Between a seed funnel and the steel plate under it there is a 2 mm gap, just above a gate. Grains and dust that creep out there would reach a motor and a belt, so please close it.

Use the funnel mouth's centre as datum. The mouth is a round printed rim, 80 mm inside and 84 mm outside, pressed down only by the cover above. The plate has a seed window whose farthest corner is 39.5 mm from the datum, and it must stay fully open. The nearest screw head on the plate begins 46 mm out.

The funnel is lifted off for repairs. Damp, with fertiliser dust. One each, 150 a year.

A printed rim is not flat enough to seal hard against steel, and little force is at hand. Closed-cell EPDM sponge takes up the error: 3 mm thick, it is squeezed by a third in the 2 mm gap.

The room is narrow, and it gives both diameters. The bore is 79 mm, so its edge just meets the window's farthest corner and leaves the window open. The outside is 88 mm, which stops 2 mm short of the nearest screw head. The rim, from 40 to 42 mm radius, presses inside that band with 0.5 mm of sponge inward and 2 mm outward, so a funnel slightly off centre still seals.

The ring is laser-cut from self-adhesive sheet and stuck to the plate, where it stays when the funnel is lifted.

The part in CadQuery (millimetres):

```python
"""Mouth gasket."""

import cadquery as cq

SEAL_T = 3
MOUTH_R = 40

result = (
    cq.Workplane("XY")
    .circle((2 * MOUTH_R + 8) / 2)
    .circle((2 * MOUTH_R - 1) / 2)
    .extrude(SEAL_T)
)
```
